Design the top plate of the two rail beams on which a 5 m wide polishing bridge rolls. Each beam is a welded box, 80 wide, between end plates 4,730 apart, with nine ribs at 470 pitch on each side of the box, the middle one 125 toward the front from the plate's middle.

What meets the plate, measured from its middle:
- a hardened track, up to 40 wide and 4,700 long, on the centre line, held from above by twelve M8 screws at 420 pitch; it must lie straight and flat after the beam is welded
- a 30 x 30 rack, tapped M8 from below at nine places at 470 pitch, 50 inward of the track, the middle hole 190.7 toward the rear; at each bolt it lies on a shim, 30 wide, 120 long and 2 thick
- sheet covers on both long edges, 160 apart, each with six M5 screws at 920 pitch

A wheel presses with up to 8 kN. Some slurry and water will get in and must run out. We need 120 a year, half for left beams and half for right.

One plate should serve both beams, so everything is drilled symmetrically about its long centre line. It is bright S235 flat bar, 160 × 20 mm, sawn to 4,730; the bar's own width sets the covers' distance.

Welding will bend a plate this long, so the track doesn't rest on the bar's skin. After welding, a strip 44 wide is ground 0.4 mm deep down the middle. It is wider than the 40 mm track and leaves the rest of the face alone.

The track's screws go into M8 threads right through the plate. The rack is bolted from below through 9 mm holes, 50 from the middle. That is 10 outside the box's wall, so an M8 head just fits beside it, and the row's offset keeps the bolts clear of the ribs. The same row on the other side isn't needed for a rack: it drains that side of the bed, and makes the plate fit left and right. On the rack's own side bolts fill all nine holes, and water would get away only through the 15 mm gaps at the track's ends, over 2 m from the middle. So each row has eight more 9 mm holes, midway between the nine. There they are clear of the shims and 80 from the nearest rib, and water reaches them through the 2 mm gap under the rack. The covers' M5 threads are blind, 12 deep, in the edges.

CAD program (FreeCAD, mm):

```python
"""Rail bed. From the bar's middle, x runs across, y up and z toward the rear; so BACK points up here, and UP to the rear."""

import math
import FreeCAD as App
import Part
from FreeCAD import Vector

BACK = Vector(0, 1, 0)
UP = Vector(0, 0, 1)
SIDES = (-1, 1)
PITCH = {3: 0.5, 4: 0.7, 5: 0.8, 6: 1, 8: 1.25, 10: 1.5, 12: 1.75, 14: 2, 16: 2, 20: 2.5, 22: 1.5, 45: 1.5, 50: 1.5, 60: 2, 70: 2, 80: 2}
TAP_DRILL = {3: 2.5, 4: 3.3, 5: 4.2, 6: 5, 8: 6.8, 10: 8.5, 12: 10.2, 14: 12, 16: 14, 20: 17.5}
CLEAR = {3: 3.4, 4: 4.5, 5: 5.5, 6: 6.6, 8: 9, 10: 11, 12: 13.5, 16: 17.5, 20: 22}  # ISO 273
GROUND = 0.4  # the slideway grinder takes this off the track's seat after welding
PLATE, THICK = 10, 20  # the two usual plates
RAIL_BEAM_L = 4750
BED_W = 160
BED_L, RAIL_Y = RAIL_BEAM_L - 2 * PLATE, RAIL_BEAM_L / 2
RIB_PITCH = 470
TRACK_SEAT_W = 44
TRACK_SCREWS = [420 * (k - 5.5) for k in range(12)]
COVER_SCREWS = [920 * (k - 2.5) for k in range(6)]
BEAM_Y = 2200
BEAM = (300, 300, 12)
BEAM_FACE = BEAM[0] / 2
MODULE = 3
RACK_PITCH = math.pi * MODULE
RACK_IN = 50
SHIM = 2
PILLOW_H = 42.9
CROSS_Y = BEAM_FACE + THICK + SHIM + PILLOW_H
BRIDGE_RACK_Y = BEAM_Y + CROSS_Y + 16 * RACK_PITCH
BRIDGE_RACK_BOLTS = [RIB_PITCH * k for k in range(-4, 5)]
BED_DRAINS = [RIB_PITCH * (k + 0.5) for k in range(-4, 4)]  # midway between the rack's bolts


def holes(shape, d, depth, places):
    """Each place is a point on the surface and the direction out of the material."""
    return shape.cut([Part.makeCylinder(d / 2, depth, point, -axis) for point, axis in places])


def blind_threads(shape, d, depth, places):
    shape = holes(shape, d, depth, places)
    return holes(shape, TAP_DRILL[d], depth + 2 * PITCH[d], places)


def outline(points, z=0):
    points = [Vector(x, y, z) for x, y in points]
    return Part.Face(Part.makePolygon(points + points[:1]))


w, t, seat = BED_W / 2, THICK / 2, TRACK_SEAT_W / 2
bed = outline([
    (-w, -t), (w, -t), (w, t), (seat, t),
    (seat, t - GROUND), (-seat, t - GROUND), (-seat, t), (-w, t),
], -BED_L / 2).extrude(UP * BED_L)
bed = holes(bed, 8, THICK, [(Vector(0, t, z), BACK) for z in TRACK_SCREWS])
bed = holes(bed, CLEAR[8], THICK, [(Vector(s * RACK_IN, t, BRIDGE_RACK_Y - RAIL_Y + z), BACK) for s in SIDES for z in BRIDGE_RACK_BOLTS + BED_DRAINS])  # nine of the inner row take the rack; its other eight and the whole outer row drain the bed
bed = blind_threads(bed, 5, 12, [(Vector(s * w, 0, z), Vector(s, 0, 0)) for s in SIDES for z in COVER_SCREWS])

result = bed.removeSplitter()
Part.show(result)
```
